A spindle's rear bearings sit in a 67.98 mm sleeve, 56 mm long, that twelve springs push rearward with 1,020 N in all; this seat guides the sleeve and takes the springs' reaction. With the housing's rear face as datum, the sleeve begins 24 mm inside and needs 1 mm free ahead of it, the motor ends 43 mm inside, a 36 mm shaft passes through, and the housing has a 96 mm bore and four M5 threads on a 106 mm circle; the next section, also bored 96 mm, starts 18 mm behind and is drawn up last by four M6 tie screws on the same circle. Seven services cross on that circle, oil-air at 281.25° must reach the sleeve 9 mm behind the datum, spent oil from bearings and motor leaves at 180°, 14 mm inside, three 7.6 mm motor leads and, at 137°, a 3 mm sensor lead pass at 41 mm radius, and everything must enter through a 120 mm bore, 300 times a year.

The sleeve must slide as the shaft grows, yet hold the bearings true. Its bore is 68 mm, 49 mm long and ground, and the sleeve has 0.02 mm of play. A 6 mm floor at the front takes the 1,020 N of the springs. It has a reamed hole for a pin that keeps the sleeve from turning, and a 36.6 mm bore that clears the shaft by 0.3 mm.

Most of the seat lies inside the housing, in a 95.98 mm spigot. The motor leads pass between bore and spigot in 9 mm holes, with 2.5 mm of steel on either side, and 2 mm where the bore is relieved for the oil and at the seals; 10 mm seats at the rear take seals that keep spent oil out of the motor.

Oil-air comes in by a plugged radial hole, where the bore is relieved so that the sleeve's front O-ring passes unharmed. Four sunk M5 screws hold the seat alone while the bearings are fitted, before the tie screws go in.

It is turned from 42CrMo4; 119.6 mm outside passes the 120 mm bore.

The model, in CadQuery:

```python
"""Rear seat."""

from math import cos, radians, sin, tan
import cadquery as cq

EDGE = 0.4  # chamfer on turned edges
FIT = 0.02


def evenly(count, first=0):
    return [first + 360 * k / count for k in range(count)]


def ring(radius, *angles):
    return [(radius * cos(radians(a)), radius * sin(radians(a))) for a in angles]


BODY_D = 120
REAR_D = BODY_D - 0.4  # the rear sections pass through the head's bore first
BORE = 96
RING_L = 10
COVER_L = 10
FRONT_SEAT_L = 15
HOUSING_L = 257
REAR_SEAT_L = 18
X_COVER = RING_L
X_FRONT_SEAT = X_COVER + COVER_L
X_HOUSING = X_FRONT_SEAT + FRONT_SEAT_L
X_REAR_SEAT = X_HOUSING + HOUSING_L
SPIGOT, SPIGOT_L = BORE - FIT, 6
WALL_R, PASSAGE_D = 53, 5.2
SEAL_AIR = 11.25
WATER_IN = 78.75
EXHAUST, COOLANT, WATER_OUT, REAR_OIL, FRONT_OIL = 180, 232.5, WATER_IN + 180, 281.25, 315
PROBE = 145  # the lead of the bearing probe
TO_NOSE = [SEAL_AIR, EXHAUST, COOLANT, FRONT_OIL, PROBE]
TO_HOUSING = TO_NOSE + [WATER_IN, WATER_OUT]
TO_REAR_SEAT = TO_HOUSING + [REAR_OIL]
POCKET_D = 8
POCKET_DEEP = 0.75
RELIEF_W, RELIEF_DEEP, RAMP = 5, 0.5, 18
PLUG, PLUG_DRILL, PLUG_L, PLUG_RUN_OUT = 5, 4.2, 4, 3.2  # M5 set screws, set in sealant, close the cross drillings
POWER, SIGNAL = [206, 270, 333], [52, 137]  # angles of the motor leads and the signal cables; of these only the sensor lead at 137 passes here
CABLE_R, CABLE_HOLE = 41, 9
SIGNAL_WAYS = ring(CABLE_R, *SIGNAL)
REAR_SCREWS = ring(WALL_R, *evenly(4, 65))  # M5
TIE_SCREWS = ring(WALL_R, *evenly(4, 25))  # M6, through all rear sections
REAR_HEAD_DEEP = 8

REAR_BEARING_W = 13
X_REAR_PAIR, REAR_SPACER_L = 280, 16
X_REAR_OIL = X_REAR_PAIR + REAR_BEARING_W + REAR_SPACER_L / 2

LABYRINTH_GAP = 0.6
X_REAR_DRAIN = 278
X_SLEEVE, SLEEVE_D, SLEEVE_PLAY, SEAT_WALL, TAIL_D = 268, 68, 1, 6, 36
SEAT_FLOOR = X_SLEEVE - SLEEVE_PLAY - X_REAR_SEAT
PIN = ring(29, 0)
POWER_WAYS, SENSOR_WAY, LEAD_SEAL_D, LEAD_SEAL_L = ring(CABLE_R, *POWER), SIGNAL_WAYS[1:], 10, 8  # seals round the leads keep spent oil out of the motor
FRONT = SEAT_FLOOR - SEAT_WALL
REAR = REAR_SEAT_L + SPIGOT_L
MOUTH = 0.7  # chamfer on the cable ways
LEAD_IN = 0.8


def turned(points):
    """A solid turned about Z from (radius, z) points."""
    return cq.Workplane("XZ").polyline(points).close().revolve(360, (0, 0), (0, 1))


def turned_at(places, points):
    """The same turned solid at each place."""
    tool = turned(points).val()
    return cq.Workplane("XY").pushPoints(places).eachpoint(lambda loc: tool.moved(loc))


def holes(places, z, depth, d):
    """Flat-ended cutters from z, to the rear if depth is positive."""
    return cq.Workplane("XY", origin=(0, 0, z)).pushPoints(places).circle(d / 2).extrude(depth)


def cross_hole(angle, z, outer, inner, d):
    """A radial cutter from radius outer down to inner."""
    (x, y), = ring(1, angle)
    plane = cq.Plane(origin=(inner * x, inner * y, z), xDir=(0, 0, 1), normal=(x, y, 0))
    return cq.Workplane(plane).circle(d / 2).extrude(outer - inner)


def point_length(d, angle=140):
    return d / 2 / tan(radians(angle / 2))


# Turned body, with a ramped relief in the bore which lets O-rings pass the oil hole
spigot_r, rear_r = SPIGOT / 2, REAR_D / 2
tail_r, sleeve_r = (TAIL_D + LABYRINTH_GAP) / 2, SLEEVE_D / 2
oil_z = X_REAR_OIL - X_REAR_SEAT
ramp_l = RELIEF_DEEP / tan(radians(RAMP))
body = turned([
    (spigot_r - LEAD_IN, FRONT),
    (spigot_r, FRONT + LEAD_IN),
    (spigot_r, 0),
    (rear_r - EDGE, 0),
    (rear_r, EDGE),
    (rear_r, REAR_SEAT_L - EDGE),
    (rear_r - EDGE, REAR_SEAT_L),
    (spigot_r, REAR_SEAT_L),
    (spigot_r, REAR - EDGE),
    (spigot_r - EDGE, REAR),
    (sleeve_r + LEAD_IN, REAR),
    (sleeve_r, REAR - LEAD_IN),
    (sleeve_r, oil_z + RELIEF_W / 2 + ramp_l),
    (sleeve_r + RELIEF_DEEP, oil_z + RELIEF_W / 2),
    (sleeve_r + RELIEF_DEEP, oil_z - RELIEF_W / 2),
    (sleeve_r, oil_z - RELIEF_W / 2 - ramp_l),
    (sleeve_r, SEAT_FLOOR),
    (tail_r + EDGE, SEAT_FLOOR),
    (tail_r, SEAT_FLOOR - EDGE),
    (tail_r, FRONT + EDGE),
    (tail_r + EDGE, FRONT),
])

# Cable ways with chamfered mouths, and the seats of the lead seals
cable_r, seal_r, sensor_r = CABLE_HOLE / 2, LEAD_SEAL_D / 2, PASSAGE_D / 2
body = body.cut(turned_at(POWER_WAYS, [
    (0, FRONT),
    (cable_r + MOUTH, FRONT),
    (cable_r, FRONT + MOUTH),
    (cable_r, REAR - LEAD_SEAL_L),
    (seal_r, REAR - LEAD_SEAL_L),
    (seal_r, REAR - (cable_r + MOUTH - seal_r)),
    (cable_r + MOUTH, REAR),
    (0, REAR),
]))
body = body.cut(turned_at(SENSOR_WAY, [
    (0, FRONT),
    (sensor_r + MOUTH, FRONT),
    (sensor_r, FRONT + MOUTH),
    (sensor_r, REAR - MOUTH),
    (sensor_r + MOUTH, REAR),
    (0, REAR),
]))

# Motor drain
DRAIN_D = 4.2
drain_z = X_REAR_DRAIN - X_REAR_SEAT
body = body.cut(turned_at(ring(44.5, EXHAUST), [
    (0, FRONT),
    (DRAIN_D / 2, FRONT),
    (DRAIN_D / 2, drain_z + 1),
    (0, drain_z + 1 + point_length(DRAIN_D)),
]))
body = body.cut(cross_hole(EXHAUST, drain_z, BORE / 2, SLEEVE_D / 2 - 1, DRAIN_D))

# Pin hole
body = body.cut(holes(PIN, FRONT, SEAT_WALL, 2.98))

# Passages and their O-ring pockets
body = body.cut(holes(ring(WALL_R, *TO_HOUSING), 0, POCKET_DEEP, POCKET_D))
body = body.cut(holes(ring(WALL_R, *TO_HOUSING), REAR_SEAT_L, -REAR_SEAT_L, PASSAGE_D))
body = body.cut(turned_at(ring(WALL_R, REAR_OIL), [
    (0, REAR_SEAT_L),
    (PASSAGE_D / 2, REAR_SEAT_L),
    (PASSAGE_D / 2, REAR_SEAT_L - 12),
    (0, REAR_SEAT_L - 12 - point_length(PASSAGE_D)),
]))
body = body.cut(holes(ring(WALL_R, *TO_REAR_SEAT), REAR_SEAT_L, -POCKET_DEEP, POCKET_D))

# Screw holes, counterbores and tie screw holes
body = body.cut(holes(REAR_SCREWS, REAR_SEAT_L, -REAR_SEAT_L, 5.5))
body = body.cut(holes(REAR_SCREWS, REAR_SEAT_L, -REAR_HEAD_DEEP, 9))
body = body.cut(holes(TIE_SCREWS, REAR_SEAT_L, -REAR_SEAT_L, 6.6))

# Plugged cross drilling for the rear oil
plug_deep = 0.3 + PLUG_L + PLUG_RUN_OUT
body = body.cut(cross_hole(REAR_OIL, oil_z, REAR_D / 2, SLEEVE_D / 2 - 1, PLUG_DRILL))
body = body.cut(cross_hole(REAR_OIL, oil_z, REAR_D / 2, REAR_D / 2 - plug_deep, PLUG))

result = body
```
